A gas grill has a selector and a start button on the right wall of its base. Fat and water drip down that wall, so the two need shelter.

- Datum: the middle of the selector's hole. The button's hole is 55 mm behind it, at the same height.
- Both devices have 22 mm necks, 30 mm round bezels and ring nuts inside the 2 mm wall.
- The selector's grip stands 19 mm off the surface that its bezel sits on. Fingers must be able to turn it.
- Room on the wall: 40 mm in front of the datum, 140 mm behind, 60 mm above and 50 mm below. Within it, a screw head 7.6 mm wide sits 41 mm above the datum and 10.5 mm in front of it.
- Load: only the push of a finger.
- Wiped daily with detergent.
- 150 a year.

Drips come from above, so the plate needs a roof as deep as the longest grip. I fold it from 1 mm stainless 304: one laser blank, one bend, no tooling.

The flat part is 160 mm long and 64 mm high. Two 22.3 mm holes take the necks, and the ring nuts clamp plate and wall together, so no further screws are needed.

The nuts don't seal the seam behind the plate. If it were left dry, what runs down the wall could creep in at the top, where the bend leaves a groove, and on through the holes to the switches' contacts. So the plate is bedded on a 3 mm bead of food-grade silicone along its top and both ends, and stays open below to drain. What the nuts squeeze out is smoothed into the groove, and cures for a day before the first wash.

The canopy reaches 20 mm from the wall. Less the plate's own 1 mm, that is 19 mm, level with the tip of the selector's grip. It falls 3 mm toward its outer edge, so drips run outward and not back to the wall. Its underside stays about 13 mm above the bezels, which leaves room for fingers.

The cut edges are broken by 0.2 mm, because the plate is wiped by hand. That alone would leave its four corners sharp, and the canopy's two stand 20 mm out from the wall, where they could cut that hand. So all four are rounded by 5 mm in the laser blank.

The part in CadQuery (millimetres):

```python
"""Switch plate. Its canopy keeps drips off the switches.
It is bedded on silicone along its top and both ends, and drains below.

The origin is the grill's, not the selector's hole: x points out of the wall, y to the rear and z up.
The wall's face lies at x = 295, and the middle of the selector's hole at y = 5, z = 150.
"""

import math
import cadquery as cq

EDGE_BREAK = 0.2  # chamfer on the cut edges, which are wiped by hand
CORNER = 5  # radius of the four corners, for the same hand
BASE_HALF = 295
SELECTOR, START_BUTTON = (5, 150), (60, 150)  # y, z

t = 1  # sheet thickness, and the inside radius of the bend
slope = math.atan2(3, 20)  # fall of the canopy
inner_bend = (BASE_HALF + t, 182 - t * math.tan(slope) - t / math.cos(slope))

panel = (
    cq.Workplane("XZ", origin=(0, 135, 0))
    .polyline(
        [
            (BASE_HALF, 118),
            (BASE_HALF, 182),
            (BASE_HALF + 20, 179),
            (BASE_HALF + 20 - t * math.sin(slope), 179 - t * math.cos(slope)),
            inner_bend,
            (BASE_HALF + t, 118),
        ]
    )
    .close()
    .extrude(160)
)
panel = panel.edges(">Z").fillet(2 * t)
panel = panel.edges(cq.selectors.NearestToPointSelector((inner_bend[0], 55, inner_bend[1]))).fillet(t)

# the plate's foot and the canopy's outer edge: their short edges are the corners
panel = panel.faces("<Z or >X").edges("not |Y").fillet(CORNER)

# from the foot, the chamfers run along the tangent edges around the whole sheet; the round holes stay square
panel = panel.faces("<Z").edges("|Y").chamfer(EDGE_BREAK)

holes = (
    cq.Workplane("YZ", origin=(BASE_HALF - 1, 0, 0))
    .pushPoints([SELECTOR, START_BUTTON])
    .circle(22.3 / 2)
    .extrude(t + 2)
)

result = panel.cut(holes)
```
